Design the turning member that opens and shuts a small acid valve. Heights are from the flow axis.

- It turns in a PFA barrel, 16 mm across, with a 10 mm H7 bore from −7.7 to +9.5 mm. The barrel's end faces are at ±9.5 mm. Two opposite ports, 4.9 mm across, meet the bore at 0.
- It alone must seal the ports and both ends of the bore at 3.45 bar and 65 °C, without rubber, grease or springs, and turn at 0.5 N·m or less.
- At least 3 mm clear when open; at most 0.2 ml trapped when shut.
- A round handle bar, 8.58 mm across with an 8.8 × 2.3 mm bead at mid-length, is pressed through it at +24.8 mm and must show the setting.
- A retainer, M8 × 1, locks against it from below. Its boss stands 1.65 mm above its ring, and the ring must clear the barrel by 0.15 mm.
- A 100 N pull on the bar must not part it.
- Top no higher than +45 mm.

PTFE bears the acids and slides without grease. It cannot be melt moulded, so the plug is turned from rod.

The seal is squeeze alone: a band 10.2 mm across in the 10 mm bore. It is only 11 mm long, because torque grows with length; I estimate 0.3 N·m after a day. A 10.05 mm journal above takes side loads, and a cone from 9.7 mm leads the plug in.

The 4 mm flow hole traps 0.13 ml. Its mouths are countersunk so that they don't shave the bore. The 8.5 mm bar hole runs parallel to it, so the bar shows the setting, and a 9 mm groove takes the bead. The 14 mm head leaves 2.5 mm of wall beside the groove and forms the shoulder that rests on the barrel.

The stop face is at −8 mm: with a 1.65 mm boss, the ring lies at −9.65 mm, 0.15 mm clear. Tightening alone won't keep the retainer locked, because PTFE creeps: on a thread with ordinary play it could then back off and free the plug. So I have the tail's M8 × 1 flanks cut 0.05 mm full on pitch diameter, and the retainer runs stiff and stays put. The 0.05 mm is measured against the retainer's thread as cut, since a 6H thread may itself be up to 0.15 mm over the basic size. The model shows the tail as a plain 8 mm cylinder. The 6.7 mm thread relief is the weakest section in a pull, at 100 / 35.3 = 2.8 MPa.

The model, in FreeCAD:

```python
"""Plug."""

import FreeCAD as App
import Part
from FreeCAD import Vector

BARREL_H = 19
BORE_D = 10
HEAD_D, HEAD_H, HEAD_R = 14, 26, 3
SQUEEZE = 0.2
BAND_D, BAND_H = BORE_D + SQUEEZE, 11  # seals and holds the setting; short, so that fingers turn it
JOURNAL_D, BAND_RAMP = BORE_D + 0.05, 0.5  # above the band; bears side loads on the handle
FLOW_D, FLOW_SINK_D = 4, 5.4  # both mouths are countersunk, so that they don't shave the bore
STOP_D = 9.7  # small end of the lead-in cone; the retainer is tightened against its face
NECK_D, NECK_H = 6.7, 1.5  # thread relief
TAIL_D = 8  # M8 x 1, drawn plain; flanks cut 0.05 fuller than the retainer's, which runs stiff and stays put
TAIL_L = 5
TAIL_CHAMFER = 0.6
BAR_HOLE_D, BAR_UP = 8.5, 15.3  # reamed H7; height above the shoulder
GROOVE_D, GROOVE_W = 9, 2.5  # in the middle of the bar hole, for the bar's bead
SHOULDER_Z = BARREL_H / 2
TOP_Z = SHOULDER_Z + HEAD_H
BAR_Z = SHOULDER_Z + BAR_UP
STOP_Z = NECK_H - SHOULDER_Z
TAIL_Z = -SHOULDER_Z - TAIL_L

X = Vector(1, 0, 0)

profile = [(0, TAIL_Z), (TAIL_D / 2 - TAIL_CHAMFER, TAIL_Z), (TAIL_D / 2, TAIL_Z + TAIL_CHAMFER),
           (TAIL_D / 2, -SHOULDER_Z), (NECK_D / 2, -SHOULDER_Z), (NECK_D / 2, STOP_Z),
           (STOP_D / 2, STOP_Z), (BAND_D / 2, -BAND_H / 2), (BAND_D / 2, BAND_H / 2),
           (JOURNAL_D / 2, BAND_H / 2 + BAND_RAMP), (JOURNAL_D / 2, SHOULDER_Z),
           (HEAD_D / 2, SHOULDER_Z), (HEAD_D / 2, TOP_Z), (0, TOP_Z), (0, TAIL_Z)]
wire = Part.makePolygon([Vector(x, 0, z) for x, z in profile])
plug = Part.Face(wire).revolve(Vector(0, 0, 0), Vector(0, 0, 1), 360)
rim = [e for e in plug.Edges
       if isinstance(e.Curve, Part.Circle) and abs(e.CenterOfMass.z - TOP_Z) < 1e-4]
plug = plug.makeFillet(HEAD_R, rim)

# the bar lies along the flow hole, and shows its setting
plug = plug.cut(Part.makeCylinder(FLOW_D / 2, 2 * HEAD_D, Vector(-HEAD_D, 0, 0), X))
plug = plug.cut(Part.makeCylinder(BAR_HOLE_D / 2, 2 * HEAD_D, Vector(-HEAD_D, 0, BAR_Z), X))

# 90 degree countersinks, FLOW_SINK_D wide at BAND_D / 2 and run on 1 mm past the band
sink_tip = (BAND_D - FLOW_SINK_D) / 2
sink_h = FLOW_SINK_D / 2 + 1
for side in (X, -X):
    plug = plug.cut(Part.makeCone(0, sink_h, sink_h, side * sink_tip, side))

plug = plug.cut(Part.makeCylinder(GROOVE_D / 2, GROOVE_W, Vector(-GROOVE_W / 2, 0, BAR_Z), X))

result = plug
Part.show(result)
```
